The gear room of a valve actuator is open at the front; this part closes it against dust and water jets, and lets a fitter reach the worm with a 6 mm hexagon key. Take the worm's axis and the squeezed gasket's front face as datum. The housing's rim runs from x = −132 to +40; it is 84 mm high at the left and 74 from x = −58 onward. M5 threads lie at x = −124 and −69.5, y = ±36, and at x = +33, y = ±30. Behind, a Ø52.3 gear at x = −64 stands up to 3.3 mm proud of the datum, a Ø15 pinion at x = −96 stands 3.9, pins at x = −64 and −32 stand 5.2, and the worm's Ø10 end stands 6.9. The key hole is shut by a rubber plug with a Ø26 head, made to snap into a Ø16 hole through 3 mm. The housing also holds a 220 V motor, and the rubber gasket insulates the cover, so its screws must earth it. The surroundings reach 50 °C. 3,000 a year.

A shallow shell with raised zones and thousands of repeats suits die casting, in A380. The rim is a 6 mm flange that follows the housing's outline, stiff enough to press the gasket between six screws.

Inside the flange a panel rises to 9.5 mm with a 3 mm skin, which leaves a room 6.5 deep. The pins at 5.2 clear it by 1.3. The worm's end at 6.9 would not, so a round boss rises to 15 over it, hollowed 12 deep. Its skin is again 3 mm, with the Ø16 hole that the plug needs, and its top is wide enough for the plug's head.

The screw holes and the key hole are formed by tapered core pins, so they need no drilling. Outer walls have draft for release from the die. Paint runs thin on sharp edges, so the front edges are rounded: the flange's by 1 mm, those of the panel, its raised band and the boss by 0.5. The seats under the screws' washers must stay free of paint, so that the screws earth the cover to the housing. Raised arrows beside the boss show the two ways to turn the key. Upright walls would drag in the die, so theirs, 0.8 mm high, have 10° of draft. For the paint, their front edges have a radius of 0.3 mm, and the corners of their outline are rounded too.

CAD program (FreeCAD, mm):

```python
"""Gear cover. x = 0 lies 36 mm left of the worm's axis, so x here is the brief's x + 36; z = 0 is the gasket's front face, and z points forward."""

import math

import FreeCAD as App
import Part
from FreeCAD import Vector


class Holes:
    def __init__(self, at, top, d, depth):  # places on a face, the face's height, diameter, depth
        self.at, self.top, self.d, self.depth = at, top, d, depth


def polar(radius, angle):
    return Vector(radius * math.cos(math.radians(angle)), radius * math.sin(math.radians(angle)), 0)


def grid(us, vs):
    return [(u, v) for u in us for v in vs]


def mirrored(half):
    return [(u, -v, *rest) for u, v, *rest in half] + half[::-1]


H_FRONT = 55
H_LEFT = -96
SLIDE_DRAFT = 2
BAY = 42
WAIST = 37
SHOULDER = [(H_LEFT, BAY, 7), (-29, BAY, 6), (-22, WAIST, 6)]
COVER_TAPS = Holes(grid((-88, -33.5), (-36, 36)) + grid([69], (-30, 30)), H_FRONT, 5, 9.5)
FLANGE_T = 6
SKIN = 3
COVER_OUTLINE = mirrored(SHOULDER + [(76, WAIST, 7)])
PANEL = mirrored([(-91, 12, 3), (-69, 31, 3), (46, 31, 3), (70, 14, 3)])
PANEL_ROOM = mirrored([(-87, 10, 3), (-67, 28, 3), (44, 28, 3), (63, 14, 3)])
PANEL_H, BAND_H, BAND_W, PORT_BOSS_D, PORT_H = 9.5, 11, 22, 38, 15
WORM_X = 36
PORT = Holes([(WORM_X, 0)], PORT_H, 16, SKIN)  # for the hand key, under the plug
PAINT_R = 0.5  # front edges of panel, band and boss: paint runs thin on sharp ones


def rounded(corners, z, inset=0):
    """The wire at height z within counterclockwise corners (u, v, radius), moved inward by inset."""
    arcs = []
    for i, (u, v, radius) in enumerate(corners):
        corner = Vector(u, v, z)
        before = Vector(*corners[i - 1][:2], z)
        after = Vector(*corners[(i + 1) % len(corners)][:2], z)
        a = (corner - before).normalize()
        b = (after - corner).normalize()
        in_a, in_b = Vector(-a.y, a.x, 0), Vector(-b.y, b.x, 0)
        turn = math.atan2(a.cross(b).z, a.dot(b))
        bend = math.copysign(radius, turn)  # negative at inside corners
        centre = corner - a * (radius * math.tan(abs(turn) / 2)) + in_a * bend
        r = bend - inset
        arcs.append((centre - in_a * r, centre - (in_a + in_b).normalize() * r, centre - in_b * r))
    edges = []
    for i, (start, middle, end) in enumerate(arcs):
        edges.append(Part.Arc(start, middle, end).toShape())
        edges.append(Part.LineSegment(end, arcs[(i + 1) % len(arcs)][0]).toShape())
    return Part.Wire(edges)


def oblong(us, vs, radius):
    (u0, u1), (v0, v1) = sorted(us), sorted(vs)
    return [(u0, v0, radius), (u1, v0, radius), (u1, v1, radius), (u0, v1, radius)]


def drafted(corners, start, end, angle=SLIDE_DRAFT, edge=0):
    """A pad or pocket that narrows from height start to height end, with its far edge rounded."""
    inset = (end - start) * math.tan(math.radians(angle))
    pad = Part.makeLoft([rounded(corners, start), rounded(corners, end, inset)], True, True)
    if edge:
        pad = pad.makeFillet(edge, [e for e in pad.Edges if abs(e.CenterOfMass.z - end) < 1e-4])
    return pad


def bosses(places, d, start, end, angle=SLIDE_DRAFT):
    """Round bosses, d across at their tops."""
    foot = d / 2 + (end - start) * math.tan(math.radians(angle))
    return [Part.makeCone(foot, d / 2, end - start, Vector(u, v, start)) for u, v in places]


def core_pins(*sets, angle=3):
    """Pins that form holes, d across at the top and wider toward their feet."""
    slope = math.tan(math.radians(angle))
    return [Part.makeCone(h.d / 2 + slope * h.depth, h.d / 2, h.depth, Vector(*p, h.top - h.depth)) for h in sets for p in h.at]


def cover_holes(taps):
    return Holes(taps.at, FLANGE_T, taps.d + 0.6, FLANGE_T)


cover = drafted(COVER_OUTLINE, 0, FLANGE_T, edge=1)
cover = cover.fuse(drafted(PANEL, FLANGE_T, PANEL_H, 25, PAINT_R)).removeSplitter()
flange = [f for f in cover.Faces if abs(f.CenterOfMass.z - FLANGE_T) < 1e-4][0]
cover = cover.makeFillet(1, [e for w in flange.Wires if not w.isSame(flange.OuterWire) for e in w.Edges])
band = drafted(oblong((-88.5, WORM_X), (-BAND_W / 2, BAND_W / 2), 2), PANEL_H, BAND_H, 25, PAINT_R)
port_boss = bosses([(WORM_X, 0)], PORT_BOSS_D - 2, PANEL_H, PORT_H, 10)
port_boss = [b.makeFillet(PAINT_R, [e for e in b.Edges if abs(e.CenterOfMass.z - PORT_H) < 1e-4]) for b in port_boss]

# raised arrows: the two ways to turn the key; each corner has its distance and angle about the worm's axis, and its radius
r_in, r_out = 22.5 - 0.8, 22.5 + 0.8
bend = 1 / math.cos(math.radians(22.5))  # the shaft's tangents at 35 and 80 degrees meet so much farther out
outline = [(r_out, 35, 0.7), (r_out * bend, 57.5, r_out - 3), (r_out, 80, 0.3), (25, 80, 0.7), (22.5, 98, 0.7)]
outline += [(20.3, 80, 0.7), (r_in, 80, 0.3), (r_in * bend, 57.5, r_in - 3), (r_in, 35, 0.7)]
outline = [(polar(r, angle).x, polar(r, angle).y, radius) for r, angle, radius in outline]
arrow = drafted(outline, 0, 0.8, 10, 0.3)
arrows = [a.translated(Vector(WORM_X, 0, PANEL_H)) for a in (arrow, arrow.mirror(Vector(0, 0, 0), Vector(0, 1, 0)))]
cover = cover.multiFuse([band] + port_boss + arrows).removeSplitter()

cover = cover.cut(drafted(PANEL_ROOM, 0, PANEL_H - SKIN, 4, 1.5))
for u, v in PORT.at:
    well = Part.makeCone(PORT_BOSS_D / 2 - 3, PORT_BOSS_D / 2 - 4.5, PORT_H - SKIN, Vector(u, v, 0))
    well = well.makeFillet(1, [e for e in well.Edges if abs(e.CenterOfMass.z - (PORT_H - SKIN)) < 1e-4])
    cover = cover.cut(well)
for pin in core_pins(PORT, cover_holes(COVER_TAPS)):
    cover = cover.cut(pin)

result = cover.removeSplitter()
Part.show(result)
```
